- Purpose: anchors the two lines of a knuckle-driven finger prosthesis to a strap from the wrist.
- Datum: midway between the points where the lines leave, 19 mm apart, heading for the finger.
- The knuckle's axis lies 7.5 mm behind the datum and about 12.5 below it. The part straddles the knuckle and rests on its skin.
- As the knuckle bends 80°, the lines swing from nearly straight ahead to nearly straight down.
- Lines: 0.6 mm, low-stretch. Each ends here in a 2.4 mm stopper knot, which must not touch skin.
- Strap: webbing 20 mm wide, 1 thick, looped and sewn on the centreline behind the knuckle.
- Pull: 43 N in a rated grip and 85 N at most, shared by the lines. The skin may bear as far as 14 mm behind their outlets.
- Sweat and washing; 50 a year.

Two lines must pass either side of the knuckle and end in one strap, so this is a fork of two round arms, 5 mm thick. I sinter it flat in PA12, with the pull along the layers.

Each line runs inside its arm in a 1.8 mm duct, so nothing opens toward the skin. The mouth is flared to a 1.35 mm radius through 85°, for the line to lie on as it swings down. At the rear a 1.2 mm throat stops the knot, which sits in a 2.6 mm pocket facing the wrist. Duct and throat are drilled clear after printing, the duct from its mouth as far as the bend.

The arms widen as far as 32.5 mm behind their mouths, then close in to a 4.5 mm strap bar with about 21 mm between them for the webbing. A cross bar of 4.8 lies 9 mm ahead of it.

At 42.5 N an arm borne 14 mm back sees 42.5 × 14 / 12.1 = 49 MPa, just past the 48 or so that the nylon bears, so a full pull is to be tested. A rated grip takes half.

The model, in OpenSCAD:

```openscad
// Yoke.

$fn = 96;
eps = 0.01;

LEAD_IN = 0.3;
REAM_STOCK = 0.01;  // ducts and throats sinter small, so they are drawn just under size and then drilled to it, the ducts as far as the bend
DUCT_D = 1.8;  // in the arms
THROAT_D = 1.2;
YOKE_D = 5;
CROSS_D = 4.8;
STRAP_BAR_D = 4.5;
YOKE_MOUTH = [0, 9.5];
YOKE_KINK = [32.5, 16];
YOKE_REAR = [48, 13.1];
CROSS_X = 39;
BELL_R = 1.35;  // the mouth's flare, which the line lies on as the knuckle bends
BELL_ANGLE = 85;
BELL_L = BELL_R * sin(BELL_ANGLE);
ARM_BEND_R = 10;  // the line runs the length of each arm, so nothing opens toward the skin
POCKET_D = 2.6;  // its knot is sunk in the arm's rear end, which faces the wrist
THROAT_L = 3;
FUNNEL_L = 1;

duct_r = (DUCT_D - REAM_STOCK) / 2;
throat_r = (THROAT_D - REAM_STOCK) / 2;
pocket_r = POCKET_D / 2;

// Lengths and headings of an arm's two stretches
front = YOKE_KINK - YOKE_MOUTH;
rear = YOKE_REAR - YOKE_KINK;
front_l = norm(front);
rear_l = norm(rear);
front_angle = atan2(front[1], front[0]);
rear_angle = atan2(rear[1], rear[0]);
kink_angle = (front_angle + rear_angle) / 2;
turn = front_angle - rear_angle;
bend_l = ARM_BEND_R * tan(turn / 2);  // from the kink to either end of the duct's bend

cross_y = YOKE_KINK[1] + rear[1] * (CROSS_X - YOKE_KINK[0]) / rear[0];

function arc(center, r, start, size, steps = 32) =
    [for (i = [0:steps]) let (a = start + size * i / steps) center + r * [cos(a), sin(a)]];

module both_sides() {
    children();
    mirror([0, 1, 0]) children();
}

// The frame of an arm's mouth; z points up the arm
module arm_mouth() {
    translate(YOKE_MOUTH) rotate([0, 90, front_angle]) children();
}

// The frame of an arm's rear corner; z points down the arm toward its kink
module arm_end() {
    translate(YOKE_REAR) rotate([0, 90, rear_angle + 180]) children();
}

// A block across the arm, centred at x from the mitre plane of its kink
module mitre_block(x) {
    translate(YOKE_KINK) rotate(kink_angle) translate([x, 0, 0]) cube(2 * YOKE_D, center = true);
}

// A kinked arm, which ends in a round corner
module yoke_arm() {
    difference() {
        arm_mouth() rotate_extrude() polygon(concat(
            [[0, 0]],
            arc([YOKE_D / 2 - LEAD_IN, LEAD_IN], LEAD_IN, -90, 90, 16),
            [[YOKE_D / 2, front_l + YOKE_D / 2], [0, front_l + YOKE_D / 2]]
        ));
        mitre_block(YOKE_D);
    }
    difference() {
        arm_end() cylinder(h = rear_l + YOKE_D / 2, d = YOKE_D);
        mitre_block(-YOKE_D - eps);
    }
    arm_end() sphere(d = YOKE_D);
}

// The line's way through an arm, from the flare behind its mouth to the funnel before its throat
module arm_duct() {
    arm_mouth() translate([0, 0, BELL_L - eps])
        cylinder(h = front_l - bend_l - BELL_L + 2 * eps, r = duct_r);
    translate(YOKE_KINK + ARM_BEND_R / cos(turn / 2) * [sin(kink_angle), -cos(kink_angle)])
        rotate(rear_angle + 90)
            rotate_extrude(angle = turn, $fn = 360)
                translate([ARM_BEND_R, 0]) circle(duct_r, $fn = 96);
    arm_end() translate([0, 0, THROAT_L + FUNNEL_L - eps])
        cylinder(h = rear_l - bend_l - THROAT_L - FUNNEL_L + 2 * eps, r = duct_r);
}

// What is taken out of an arm: the flared mouth, the duct, the throat, and the knot's pocket with its broken edge
module line_way() {
    flare = arc([duct_r + BELL_R, BELL_L], BELL_R, 180, BELL_ANGLE);
    cup = arc([0, 0], pocket_r, 0, acos(throat_r / pocket_r));

    arm_mouth() rotate_extrude() polygon(concat(
        flare,
        [[flare[len(flare) - 1][0], -eps], [0, -eps], [0, BELL_L]]
    ));
    arm_duct();
    arm_end() rotate_extrude() polygon(concat(
        cup,
        [
            [throat_r, THROAT_L],
            [duct_r, THROAT_L + FUNNEL_L],
            [0, THROAT_L + FUNNEL_L],
            [0, -YOKE_D],
            [YOKE_D / 2, -YOKE_D],
            [pocket_r, -pocket_r]
        ]
    ));
}

// A round bar from arm to arm
module bar(x, y, diameter) {
    translate([x, 0, 0]) rotate([90, 0, 0]) cylinder(h = 2 * y, d = diameter, center = true);
}

difference() {
    union() {
        // Two kinked arms, which end in round corners
        both_sides() yoke_arm();
        // Cross bar and strap bar
        bar(CROSS_X, cross_y, CROSS_D);
        bar(YOKE_REAR[0], YOKE_REAR[1], STRAP_BAR_D);
    }
    both_sides() line_way();
}
```
